This is the inner channel of a plier handle; two per tool, 60,000 a year, in wet and salty use. Datum: head pivot, x to the butt, y to the open side.

- Keyed 4.97 mm pivots, flat 2.19 mm from the axis on the +y side, at (0, 0) and (90, 0).
- Between the walls: 7.66 mm, for a jaw tang and small tools.
- The tang has a step at x = -1.65, y = -4.8 to -8.1. The handle must push on it with 2.3 kN toward -x.
- A blade lies 0.3 mm outside each wall. Open, its heel is at x = 4.8 to 5.1, y = -2.7 to -5.1, and must be locked against 4.1 N m. Shut, it offers a 2.5 mm blind hole at (6.64, -4.78) to hold it by.
- A 0.91 mm cover sits on each wall's +y edge and needs locating lengthwise.
- A 7.3 mm wide lever rocks on a pin at (78.3, -6.6). Its thumb pad, at x = 60 to 65, is 9.9 mm wide and stops on the walls' edges when pressed.
- A strip spring lies along the closed side, fixed near x = 35.

Thin walls with locks in them suggest sheet: 1.21 mm 420 stainless from a progressive die, hardened so that the locks can spring.

A strap across the closed side pushes on the tang's step with its front edge. It carries the whole 2.3 kN, so it flares into the walls on 3.2 mm radii. Even so I expect slight yielding at these roots under the full load.

Each lock is a leaf cut in the wall, from x = 4.91 to its root at 43, and pre-bent outward to spring behind the heel. The die sets it 3.32° out, so that the free tip stands 2.2 mm out from the wall, and the program draws it so. A shut blade presses it back to 0.21 mm; a leaf set only that far would not cross the 0.3 mm gap to the heel. The bend draws the tip back by 0.06 mm, to x = 4.97. Its length keeps strain near 0.3% for 2.4 mm of bending. A 0.45 mm dimple on the leaf catches the blade's blind hole, so no separate catch is needed.

A second piece of floor, from x = 32.5 to 56.3, takes the spring's rivet. Beyond it the channel is open for the lever. Two 4 mm lugs on each wall's edge, at x = 16 and 80, place the cover.

CAD program (FreeCAD, mm):

```python
"""Frame."""

from math import cos, radians, sin, sqrt, tan
import FreeCAD as App
import Part
from FreeCAD import Vector

FRAME_T, CHEEK_T, BLADE_T, OPENER_T, DRIVER_T = 1.21, 0.91, 2.28, 1.9, 2.66
SHIM_T = 0.3
CHANNEL = 2 * OPENER_T + DRIVER_T + 4 * SHIM_T
WALL_IN = CHANNEL / 2
WALL_OUT = WALL_IN + FRAME_T
BLADE_Z = WALL_OUT + SHIM_T
BLADE_TOP = BLADE_Z + BLADE_T
CAP_Z = BLADE_TOP + SHIM_T
BUTT = (90, 0)
BORE = 5
KEY_FLAT = 2.2
LEVER_PIN = (1.6, 2.6)
SPRING_RIVET = (1.6, 2.4)
PIN_BORE = 2
BEND_R, FLOOR_Y, FLOOR_TILT = 1.85, -8.25, -1.8
FLOOR = App.Placement(Vector(0, FLOOR_Y, 0), App.Rotation(Vector(0, 0, 1), FLOOR_TILT))  # the outer face of the channel's floor
BEND_TOP = BEND_R + FRAME_T
STRAP, FLOOR_SPAN, FLOOR_RUN_OUT = (-1.7, 3.4), (43, 56.3), 3.2  # the strap bridges the channel
ROOT_R, STRAP_BEND = 3.2, (STRAP[0] - 1, STRAP[1])  # the strap carries the whole squeeze, and flares into the walls at both edges
STRAP_RELIEF = [(STRAP[0], -1), (STRAP[0], BEND_TOP, ROOT_R), (-3.7, 4.8, 1), (-5.4, 2), (-5.4, -1)]  # over the floor; cut from the walls and bends in front of the strap
STRAP_TONGUE, FLOOR_TONGUE = 12.5, 32.5  # their ends: the spring lies on the first and is riveted to the second
LIP_L, LIP_W, LIP_ANGLE = 1.9, 3.4, 18
BACK_Y, BACK_TILT = 8.4, -0.3  # the outer face of the covers, where they sit on the walls' +y edges
PIN_AT = (78.3, -6.6)
SPRING_RIVET_X = 35.5


def back(x, inset=CHEEK_T):
    return x, BACK_Y + x * tan(radians(BACK_TILT)) - inset


def bend_line(x):
    return x, FLOOR_Y + x * tan(radians(FLOOR_TILT)) + BEND_TOP / cos(radians(FLOOR_TILT))


SLIT, LEAF_TIP, LEAF_ROOT, LEAF_TOP, LEAF_FOOT = 1.5, 4.97, FLOOR_SPAN[0], -3, -6.4  # lock leaf, free; its tip is at 4.91 in the flat blank, and goes 1.1 to 1.5 behind the heel of an open blade
LEAF_SET = 3.32  # degrees outward, as the die sets the free leaf; a shut blade presses it back to 0.32
DIMPLE_AT, DIMPLE_D, DIMPLE_H = (6.7, -4.7), 1.6, 0.45  # on the leaf; it catches a blade shut
LUGS, LUG_L = [(16, 0.02), (80, 0.2)], 4  # x and play: they stand in notches of the cover and locate it lengthwise
LEAF = [(LEAF_TIP, LEAF_TOP, 0.3), (LEAF_TIP, -6.2, 0.5), (11, -7, 3), (17.5, -7, 1), (18.5, -9.7, 1.5), (21.2, -10.4, 4), (23.8, -9.7, 1.5), (24.8, -7, 1),
        (32, LEAF_FOOT), (LEAF_ROOT, LEAF_FOOT), (LEAF_ROOT, LEAF_TOP)]
WALL = [back(-4), (-6.9, 5.8, 3), (-7.5, 1, 12), (*bend_line(-5.6), 3), bend_line(STRAP[1]), (STRAP[1], LEAF_TOP + SLIT, ROOT_R),
        (LEAF_ROOT, LEAF_TOP + SLIT, 0.6), bend_line(LEAF_ROOT), bend_line(FLOOR_SPAN[1] + FLOOR_RUN_OUT),
        (FLOOR_SPAN[1] + FLOOR_RUN_OUT, -6.1, 0.4), (69, -6.85, 6),  # this edge stops the lock lever's pad
        (75, -8.8, 6), (96.1, -8.2, 5), (97.8, -1.5, 8), (*back(93.8), 6),
        *[c for x, _ in LUGS[::-1] for c in (back(x + LUG_L), (*back(x + LUG_L, 0), 0.2), (*back(x, 0), 0.2), back(x))]]


def moved(shape, at):
    shape = shape.copy()
    shape.Placement = at * shape.Placement
    return shape


def polygon(points):
    return Part.Face(Part.makePolygon(points + points[:1]))


def outline(corners):
    """A closed outline through corners (x, y) or (x, y, fillet radius)."""
    points = [Vector(c[0], c[1], 0) for c in corners]
    bends = []
    for i, (point, corner) in enumerate(zip(points, corners)):
        before = (points[i - 1] - point).normalize()
        after = (points[(i + 1) % len(points)] - point).normalize()
        radius = corner[2] if len(corner) > 2 else 0
        half = before.getAngle(after) / 2
        setback = radius / tan(half)
        middle = point + (before + after).normalize() * (radius / sin(half) - radius)
        bends.append((point + before * setback, middle, point + after * setback, radius))
    edges = []
    last = bends[-1][2]
    for start, middle, end, radius in bends:
        edges.append(Part.LineSegment(last, start).toShape())
        if radius:
            edges.append(Part.Arc(start, middle, end).toShape())
        last = end
    return Part.Face(Part.Wire(edges))


def keyed(size, flat, at):
    half = sqrt((size / 2) ** 2 - flat ** 2)
    left, right = Vector(-half, flat, 0), Vector(half, flat, 0)
    arc = Part.Arc(left, Vector(0, -size / 2, 0), right).toShape()
    face = Part.Face(Part.Wire([arc, Part.LineSegment(right, left).toShape()]))
    return face.translated(Vector(*at, -CAP_Z)).extrude(Vector(0, 0, 2 * CAP_Z))


def countersink(hole, head, depth, at):
    """A countersunk hole, down from the face at the location."""
    profile = [(0, 0), (head / 2, 0), (hole / 2, -(head - hole) / 2), (hole / 2, -depth), (0, -depth)]
    face = polygon([Vector(x, 0, z) for x, z in profile])
    return moved(face.revolve(Vector(0, 0, 0), Vector(0, 0, 1), 360), at)


def lock_leaf():
    rise = (LEAF_ROOT - LEAF_TIP) * tan(radians(LEAF_SET))
    profile = [(LEAF_TIP, WALL_IN + rise), (LEAF_ROOT, WALL_IN), (LEAF_ROOT, WALL_OUT), (LEAF_TIP, WALL_OUT + rise)]
    leaf = (
        polygon([Vector(x, 0, z) for x, z in profile])
        .extrude(Vector(0, -12, 0))
        .common(outline(LEAF).extrude(Vector(0, 0, CAP_Z)))
    )
    cone = Part.makeCone(DIMPLE_D / 2 + 2 * DIMPLE_H, DIMPLE_D / 2, 2 * DIMPLE_H, Vector(0, 0, -2 * DIMPLE_H))
    dimple = App.Placement(Vector(DIMPLE_AT[0] - LEAF_ROOT, DIMPLE_AT[1], DIMPLE_H), App.Rotation())
    outside, inside = [
        App.Placement(Vector(LEAF_ROOT, 0, z), App.Rotation(Vector(0, 1, 0), LEAF_SET)) * dimple
        for z in (WALL_OUT, WALL_IN)
    ]
    return leaf.fuse(moved(cone, outside)).cut(moved(cone, inside))


def channel_floor():
    """Half of the strap and of the floor, with their tongues and the lip, from the floor's outer face."""
    flat, end = WALL_IN - BEND_R, FLOOR_SPAN[1]
    pieces = []
    for start, stop in (STRAP_BEND, (FLOOR_SPAN[0], end + FLOOR_RUN_OUT)):
        section = polygon([
            Vector(start, 0, flat),
            Vector(stop, 0, flat),
            Vector(stop, FRAME_T, flat),
            Vector(start, FRAME_T, flat),
        ])
        pieces.append(section.revolve(Vector(start, BEND_TOP, flat), Vector(-1, 0, 0), 90))
    for start, stop in ((STRAP[0], STRAP_TONGUE), (FLOOR_TONGUE, end)):
        pieces.append(Part.makeBox(stop - start, FRAME_T, flat, Vector(start, 0, 0)))
    floor = pieces[0].multiFuse(pieces[1:])

    sections = []
    for turn in (-15, 15, 45, 60, 75, 90, 100):  # the upper half of the corner runs out on a slant
        origin = Vector(end + FLOOR_RUN_OUT * max(turn / 45 - 1, 0), BEND_TOP, flat)
        outward = Vector(0, -cos(radians(turn)), sin(radians(turn)))
        near, far, along = origin + outward, origin + outward * 4, Vector(6, 0, 0)
        sections.append(Part.makePolygon([far, far + along, near + along, near, far]))
    floor = floor.cut(Part.makeLoft(sections, True, True))

    def on_bend(radius, angle):
        return Vector(end + radius * sin(radians(angle)), BEND_TOP - radius * cos(radians(angle)), 0)

    outer, inner = on_bend(BEND_TOP, LIP_ANGLE), on_bend(BEND_R, LIP_ANGLE)
    along = Vector(cos(radians(LIP_ANGLE)), sin(radians(LIP_ANGLE)), 0) * LIP_L
    bottom, top = Vector(end, 0, 0), Vector(end, FRAME_T, 0)
    lip = Part.Face(Part.Wire([
        Part.Arc(bottom, on_bend(BEND_TOP, LIP_ANGLE / 2), outer).toShape(),
        Part.LineSegment(outer, outer + along).toShape(),
        Part.LineSegment(outer + along, inner + along).toShape(),
        Part.LineSegment(inner + along, inner).toShape(),
        Part.Arc(inner, on_bend(BEND_R, LIP_ANGLE / 2), top).toShape(),
        Part.LineSegment(top, bottom).toShape(),
    ])).extrude(Vector(0, 0, LIP_W / 2))
    return floor.fuse(lip)


under = FLOOR * App.Placement(Vector(SPRING_RIVET_X, 0, 0), App.Rotation(Vector(1, 0, 0), 90))
half_frame = (
    outline(WALL)
    .extrude(Vector(0, 0, FRAME_T))
    .translated(Vector(0, 0, WALL_IN))
    .fuse(lock_leaf())
    .fuse(moved(channel_floor(), FLOOR))
    .cut(moved(outline(STRAP_RELIEF).extrude(Vector(0, 0, CAP_Z)), FLOOR))
)
frame = half_frame.fuse(half_frame.mirror(Vector(0, 0, 0), Vector(0, 0, 1))).removeSplitter()
for at in ((0, 0), BUTT):
    frame = frame.cut(keyed(BORE, KEY_FLAT, at))
frame = (
    frame
    .cut(countersink(*LEVER_PIN, 2 * WALL_OUT, App.Placement(Vector(*PIN_AT, -WALL_OUT), App.Rotation(Vector(1, 0, 0), 180))))
    .cut(countersink(PIN_BORE, LEVER_PIN[1], 2 * FRAME_T, App.Placement(Vector(*PIN_AT, WALL_OUT), App.Rotation())))
    .cut(countersink(*SPRING_RIVET, 2 * FRAME_T, under))
)

result = frame
Part.show(result)
```
